A robot vacuum's front bumper moves 4 mm straight back when it hits something, and has to come forward again. Two identical springs do this, one on each side: 300,000 a year.

Datum: robot's centre, floor z = 0. Each spring is screwed with one 2.2 mm screw to a boss 4.8 mm across, its top at z 30, at radius 152 and 48° to the side of the nose. The bumper's inner face is round, radius 167.7, between z 30 and 45. Screw blocks on it, up to z 35.2, leave it free from 32° to 63° to the side of the nose. On the left an air opening breaks it from 55° to 61°, above z 35.

At rest each spring should push the bumper forward with at least 0.5 N so it doesn't rattle. At full stroke the pair must not push with more than 10 N, or light furniture moves before the robot notices. Dust and damp get in, and it will be hit thousands of times.

The room is a narrow gap between a boss and a curved wall, so a straight leaf lying across the curve fits best. Its two ends touch the wall and its middle is held. Hard 301 strip resists damp and repeated bending, and it is blanked and bent once.

The strip is 0.5 mm thick. A foot 8 mm wide takes the screw and turns up into a leaf 82 mm long and 4.8 mm high. The leaf stands 11.75 mm ahead of the screw, so the wall bends its ends back 1.1 mm at rest. At full stroke the left spring's outer end just reaches the edge of the air opening, but the wall below z 35 still holds it.

Each half is a cantilever about 37 mm long, with a stiffness near 0.6 N/mm. At rest one spring pushes forward with nearly 0.9 N without friction. The stroke adds 4 × cos 48° = 2.7 mm on average, but about 3.5 mm at the end nearer the nose, and the pair then gives about 6.3 N without friction. The stress in that half is about 500 MPa, well below the yield of hard strip.

The wall also slides about 3 mm along the leaf's ends. With a friction coefficient of 0.2 the pair pushes back with about 7.8 N at full stroke, and at rest one spring still gives over 0.6 N. Strip 0.6 mm thick, its leaf 11.25 mm ahead of the screw, would stay within the limit without friction, at 9.5 N, but with it the pair would push back with about 11.7 N, 1.7 N too much. The thinner strip in that place would give less than 0.4 N at rest, so its leaf stands 0.5 mm further forward.

The bend's inside radius is 2.4 mm, nearly five times the thickness, so hard strip doesn't crack.

The model, in build123d:

```python
"""Bumper spring."""

from build123d import *

DRAFT = 0.5
SCREW, SMALL = 2.9, 2.2  # thread-forming screws
CLEAR = {SCREW: 3.2, SMALL: 2.5}


def rect(x0, x1, y0, y1, r=0):
    with BuildSketch() as s:
        with Locations(((x0 + x1) / 2, (y0 + y1) / 2)):
            RectangleRounded(abs(x1 - x0), abs(y1 - y0), r) if r else Rectangle(abs(x1 - x0), abs(y1 - y0))
    return s.sketch


def pattern(sketch, centres):
    return Sketch([sketch.face().moved(Pos(*c)) for c in centres or [(0, 0)]])


def disc(d, *centres):
    with BuildSketch() as s:
        Circle(d / 2)
    return pattern(s.sketch, centres)


def poly(*corners):
    """A polygon; a corner (x, y, r) is rounded."""
    twice_area = sum(a[0] * b[1] - a[1] * b[0] for a, b in zip(corners, corners[1:] + corners[:1]))
    with BuildSketch() as s:
        Polygon(*[c[:2] for c in corners[:: 1 if twice_area > 0 else -1]], align=None)
        for x, y, r in (c for c in corners if len(c) == 3):
            fillet(s.vertices().sort_by_distance((x, y, 0))[0], r)
    return s.sketch


def prism(sketch, a, b, axis="Z", draft=DRAFT):
    """The sketch drawn from level a to level b, narrowing by draft. Along X it is drawn in (y, z), along Y in (x, z)."""
    plane, way = {"X": (Plane.YZ, 1), "Y": (Plane.XZ, -1), "Z": (Plane.XY, 1)}[axis]
    rise, solids = way * (b - a), []
    for face in sketch.faces():
        solid = Solid.extrude(face, (0, 0, rise))
        if draft:
            sides = [f for f in solid.faces() if abs(f.normal_at().Z) < 0.5]
            solid = solid.draft(sides, Plane((0, 0, 0), z_dir=(0, 0, rise)), draft)
        solids.append(solid.moved(plane.offset(way * a).location))
    return Part(solids)


def at_level(edges, level, axis="Z"):
    return ShapeList(edge for edge in edges if all(abs(tuple(edge.position_at(u))["XYZ".index(axis)] - level) < 0.001 for u in (0, 0.4, 1)))


def pocket(sketch, a, b, axis="Z", draft=DRAFT, cove=0):
    """cove: the radius between its floor and its walls."""
    room = prism(sketch, a, b, axis, draft)
    cut(room.fillet(cove, at_level(room.edges(), b, axis)) if cove else room)


def pierce(sketch, a, b, axis="Z"):
    pocket(sketch, a, b, axis, 0)


def cut(*tools):
    add(list(tools), clean=False, mode=Mode.SUBTRACT)


def angle_piece(sheet, foot, leg, radius):
    """A foot round a screw at the origin, bent up 90 degrees at -y. foot: (width, behind, ahead); leg: (width, from, to) above the foot's underside."""
    (width, behind, ahead), (long, z0, z1) = foot, leg
    profile = poly((behind, 0), (-ahead, 0, radius + sheet), (-ahead, z0 + 0.1), (-ahead + sheet, z0 + 0.1), (-ahead + sheet, sheet, radius), (behind, sheet))
    add(prism(profile, -width / 2, width / 2, "X", 0))
    add(prism(rect(-long / 2, long / 2, z0, z1, 0.5), -ahead, -ahead + sheet, "Y", 0))
    pierce(disc(CLEAR[SMALL]), -1, 1)


LEAF = (0.5, (8, 4, 11.75), (82, 3.4, 8.2), 2.4)

with BuildPart() as p:
    angle_piece(*LEAF)

result = p.part
```
